Once a stator's coils are in, something must close each slot's mouth, hold the wires back and insulate them from the tooth lips.

Interfaces, as radii from the motor's axis, in mm:
- Stator bore 23; the rotor turns at 22.5 and must never be touched.
- Slot mouth 1.8 wide; the lips' outer faces lie at 23.8.
- A film liner 0.25 thick covers the slot's flanks from radius 24.05 outward. Its inner faces are 2.36 apart there and open by 7.5° a side.
- The stack is 80 long and the liner stands 2 out at each end.

Also needed:
- at least 2.5 of creepage from copper to iron, round the liner's edge;
- pushed in lengthwise together with the coil;
- up to 140 °C, set in resin;
- little loss of copper space;
- 288,000 a year.

A solid strip would close the mouth, but it would fill space that wire could use. I form a cap from the liner's 0.25 film instead, cut on a steel-rule die and bent hot, and let the copper lie inside it. The film is a class F laminate of polyester film and fleece, good for 155 °C; plain polyester film is good for only about 130 °C.

Its round nose, 1.2 in radius, rests on the two tooth lips and dips into the mouth. It stops at radius 23.3, so 0.3 remains to the bore and 0.8 to the rotor.

The legs follow the liner's inner faces with 0.02 of play and run out to radius 27. Current creeping from the copper must go round the leg's end and back to the liner's edge at 24.05, which is 2.95.

At 85 long the cap stands 2.5 out of the stack at each end. Round the ends the creepage is 0.25 across the film's edge and 2.5 back to the stack: 2.75. A cap that stood only 2 out, like the liner, would give 2.25 and miss the 2.5 by 0.25.

The copper lies against the liner too, so I ask the liner's designer to lengthen it from 84 to 85, 2.5 out at each end. Until that is done, the path round the liner's own ends stays at 2.25. With it, cap and liner end level, and the lap holds right to the end of the slot.

CAD program (CadQuery, mm):

```python
"""Slot wedge. A cap of the liner's film: its nose bears on the teeth's lips, and its legs lie inside the liner's."""

from math import cos, radians, sin, tan
import cadquery as cq

SHEET = 0.5
SHEETS = 160
STACK = SHEET * SHEETS
SLOTS = 24
TOOTH_W = 3.4
SLOT_PITCH = 360 / SLOTS
LINER_T, LINER_PLAY, LINER_OVER = 0.25, 0.02, 2.5  # the cap stands 2.5 out: 2.75 of creepage round its ends; the liner stands 2 out until it is lengthened
WEDGE_CENTRE = 24.5
WEDGE_END = 27
FILM = LINER_T + LINER_PLAY
WEDGE_R = WEDGE_CENTRE * sin(radians(SLOT_PITCH / 2)) - TOOTH_W / 2 - FILM - LINER_PLAY


def slope(angle):
    return tan(radians(angle))


def polar(r, angle):
    return r * cos(radians(angle)), r * sin(radians(angle))


def wedge_shape(radius, end):
    """A round nose toward the slot's mouth, with flanks that follow the teeth out to end."""
    u, v = polar(radius, 90 + SLOT_PITCH / 2)
    half = v + (end - WEDGE_CENTRE - u) * slope(SLOT_PITCH / 2)
    return (
        cq.Workplane("XY", origin=(0, 0, -LINER_OVER))
        .moveTo(WEDGE_CENTRE + u, -v)
        .lineTo(end, -half)
        .lineTo(end, half)
        .lineTo(WEDGE_CENTRE + u, v)
        .threePointArc((WEDGE_CENTRE - radius, 0), (WEDGE_CENTRE + u, -v))
        .close()
    )


result = (
    wedge_shape(WEDGE_R, WEDGE_END)
    .extrude(STACK + 2 * LINER_OVER)
    .cut(wedge_shape(WEDGE_R - LINER_T, WEDGE_END + 1).extrude(STACK + 2 * LINER_OVER))
)
```
